Four of these beams carry the jaws of a sack gripper, so 480 are needed a year. Each hangs below two lengthwise beams, 110 mm either side of its middle. Under it sit two bearing blocks, 230 mm either side, each held by two M8 screws 105 mm apart along the beam and adjusted on assembly. At each end a 40 mm wide block is fixed, whose pivot for a pneumatic cylinder must lie 370 mm from the beam's middle. The cylinder lies beside the beam, so it loads this pivot 39 mm to the side of the beam's centre line and 10 mm above it. The cylinder pushes each block outward with up to 940 N. A bearing block loads the beam with up to 1 kN. The beam rides on a robot's arm, so weight counts.

Bearing blocks that must be adjusted call for slots, so a standard 30 x 60 mm aluminium profile with 8 mm slots is the natural stock. It stands upright. The bending moment is 1 kN x 120 mm = 120 N m, which makes about 45 MPa even if only the slots' lips at top and bottom are counted.

The end blocks' pivots lie in their middles, 20 mm from the face that bears on the beam. The beam therefore ends at 350 mm and is 700 mm long.

The profile's two round cores, 30 mm apart, are tapped M8 to 22 mm at both ends. Two screws there take the cylinder's 940 N without any added bracket. As it pushes 39 mm beside them, the block heels on the beam's far edge, 15 mm beyond them, and pulls on the two with 940 N x 54 / 15 = 3.4 kN. Even if the upper one took it all, an M8 screw of class 8.8 yields only above 20 kN. The push also bends the beam sideways with 940 N x 39 mm = 37 N m, which adds about 8.5 MPa at the whole section's 4300 mm3. Sawing and tapping are the only operations, and the open ends let the slot nuts slide in.

The model, in CadQuery:

```python
"""Cross beam."""

import cadquery as cq

TAP_DRILL = {3: 2.5, 4: 3.3, 5: 4.2, 6: 5, 8: 6.8, 10: 8.5, 12: 10.2, 16: 14, 20: 17.5}
PROFILE_W, PROFILE_H, CORE_PITCH = 30, 60, 30  # 30 x 60 profile, slot 8
CROSS_BEAM = 700

SLOT_HALF = [(4.1, 0), (4.1, 2.2), (8.25, 2.2), (8.25, 5), (4.25, 9)]


def profile_outline():
    """The 30 x 60 profile's outline (width, height), anticlockwise."""
    w, h, c, points = PROFILE_W / 2, PROFILE_H / 2, CORE_PITCH / 2, []
    for (x, y), (dx, dy), slots, last in (((w, 0), (0, 1), (-c, c), h), ((0, h), (-1, 0), (0,), w), ((-w, 0), (0, -1), (-c, c), h), ((0, -h), (1, 0), (0,), w)):
        run = [(1 - last, 0)]
        for middle in slots:
            run += [(middle - a, deep) for a, deep in SLOT_HALF] + [(middle + a, deep) for a, deep in SLOT_HALF[::-1]]
        points += [(x + dx * a - dy * deep, y + dy * a + dx * deep) for a, deep in run + [(last - 1, 0)]]
    return points


PROFILE_VOID = [(12.8, -4.5), (12.8, 4.5), (8.5, 4.5), (4, 9), (-4, 9), (-8.5, 4.5), (-12.8, 4.5), (-12.8, -4.5), (-8.5, -4.5), (-4, -9), (4, -9), (8.5, -4.5)]
CORES, CORE_TAP = [(0, CORE_PITCH / 2), (0, -CORE_PITCH / 2)], 22
length = CROSS_BEAM
end_taps = True

beam = (
    cq.Workplane("YZ", origin=(-length / 2, 0, 0))
    .polyline(profile_outline()).close()
    .polyline(PROFILE_VOID).close()
    .pushPoints(CORES).circle(TAP_DRILL[8] / 2)
    .extrude(length)
)
if end_taps:
    for way in (1, -1):
        taps = (
            cq.Workplane("YZ", origin=(way * length / 2, 0, 0))
            .pushPoints(CORES)
            .circle(8 / 2)
            .extrude(-way * CORE_TAP)
        )
        beam = beam.cut(taps)

result = beam
```
